Each half of a mower is a 3.5 mm PP-GF30 deck, hinged to the body by a metal block on top. A part under the deck must bring the suspension's forces to that block. Positions: x outward from the mower's middle, y forward of the hinge axis.

- Block: M5 screws at x 67.2 and 117.2, y ±17.
- Springs press on the deck at (24, 57) with up to 563 N and at (112, −52) with up to 493 N, not together.
- Rubber buffers stop the deck's swing, 8° either way, at (30, 86) and (76, −52).
- Deck ribs: 4.2 mm screws at (165, 185) and (236; 45, 115, 185).
- Two guide rods end on the part, M4, x 84 and 132: y 117 left, 137 right.
- Keep clear a moving 64 mm cup at (108, 71) left, (108, 183) right.
- Keep clear 8 mm bosses: left (76 and 140, 37), (84 and 132, 185); right (84 and 132, 69), (76 and 140, 217); both sides (195, 110) and (195, 144).
- From below, a hex key must reach an M4 cover screw at (205, 85).
- Wet clippings; 4,000 a year, half for each side.

The front spring sits 59 mm from the nearest block screw, so 563 N bends whatever joins them with 33 N·m. Across the 77 mm of material there, the 3.5 mm deck alone would see about 210 MPa, far beyond PP-GF30. A 6 mm aluminium plate sees 72 MPa, against a yield near 190 MPa. The front buffer's blow comes on top and is not yet known; it lands 78 mm from the same screw, where about 700 N would bring the plate to its yield. 5052 also stands wet clippings uncoated.

One flat plate, laser-cut, serves both sides when turned over. It carries both pairs of rod holes. The left cup gets a 69 mm hole, and the right side's nearer bosses pass through that same hole. The plate stops short of the right cup and of the farther bosses.

From there an arm runs outward to the four rib screws, which keeps the deck from twisting. A 46 × 104 mm window in that arm clears the two bosses at x 195, lets the key through to the cover screw, and saves about 75 g. Two 9 mm holes clear the left side's nearer bosses.

CAD program (FreeCAD, mm):

```python
"""Spring plate, as it lies on the left side: -y is forward, the hinge axis is at y = -115, and z = 0 is the plate's underside."""

import math

import FreeCAD as App
import Part
from FreeCAD import Vector

SIDES = (1, -1)  # left, right
PIVOT_Y = -115
PROFILE_HOLE = 17
BLOCK_X = 92.2
PROFILE_SCREW = 25
PLATE = [(18, -188, 6), (28, -202, 6), (28, -222, 6), (66, -260, 6), (155, -260, 6), (155, -310, 8), (246, -310, 8), (246, -128, 8), (146, -128, 10), (130, -51, 6), (59, -51, 6), (18, -125, 12)]
PLATE_T, PLATE_WINDOW = 6, [(178, -288, 10), (224, -288, 10), (224, -184, 10), (178, -184, 10)]
RIB_X, RIB_SCREW_Y = (165, 236), (-300, -230, -160)  # the deck's long ribs, and where the plate is screwed to them
CUTTER_X, CUTTER_Y, STAGGER = 108, -242, 112
CUP_D = 64
RODS = [(s * 24, 46) for s in SIDES]
HOOD_SCREWS = [(s * x, y) for x, y in ((32, -34), (24, 114)) for s in SIDES]


def outline(corners):
    """A closed wire through anticlockwise corners (x, y, radius)."""
    arcs = []
    for k, (x, y, r) in enumerate(corners):
        here = Vector(x, y, 0)
        into = (here - Vector(*corners[k - 1][:2], 0)).normalize()
        out = (Vector(*corners[(k + 1) % len(corners)][:2], 0) - here).normalize()
        turn = math.atan2(into.cross(out).z, into.dot(out))
        inward = Vector(-into.y - out.y, into.x + out.x, 0).normalize()
        reach = r * abs(math.tan(turn / 2))
        arcs.append((here - into * reach, here + inward * math.copysign(r / math.cos(turn / 2) - r, turn), here + out * reach))
    edges = []
    for k, arc in enumerate(arcs):
        edges.append(Part.LineSegment(arcs[k - 1][2], arc[0]).toShape())
        edges.append(Part.Arc(*arc).toShape())
    return Part.Wire(edges)


def cutter_place(side):
    """A cutter's own frame on the ground: the left one lies behind and is turned round."""
    return App.Placement(Vector(side * CUTTER_X, CUTTER_Y + side * STAGGER / 2, 0), App.Rotation(Vector(0, 0, 1), 90 + side * 90))


BLOCK_SCREWS = [(x, y) for x in (-PROFILE_SCREW, PROFILE_SCREW) for y in (-PROFILE_HOLE, PROFILE_HOLE)]
PLATE_SCREWS = [(BLOCK_X + x, PIVOT_Y + y) for x, y in BLOCK_SCREWS]
RIB_SCREWS = [(RIB_X[0], RIB_SCREW_Y[0]), *((RIB_X[1], y) for y in RIB_SCREW_Y)]


def make_spring_plate():
    """The lobe's backbone under its deck: it takes ribs, rods, springs and buffers to the pivot block. Turned over for the right lobe, it has the holes of both."""

    def seen(side, places):
        points = [cutter_place(side).multVec(Vector(x, y, 0)) for x, y in places]
        return [(abs(at.x), at.y) for at in points]

    up = Vector(0, 0, PLATE_T)
    plate = Part.Face(outline(PLATE)).extrude(up)
    cuts = [Part.Face(outline(PLATE_WINDOW)).extrude(up)]
    for d, places in ((5.5, PLATE_SCREWS), (4.6, RIB_SCREWS), (4.5, seen(1, RODS) + seen(-1, RODS)), (CUP_D + 5, seen(1, [(0, 0)])), (9, seen(1, HOOD_SCREWS))):
        for x, y in places:
            cuts.append(Part.makeCylinder(d / 2, PLATE_T, Vector(x, y, 0)))
    return plate.cut(cuts)


result = make_spring_plate()
Part.show(result)
```
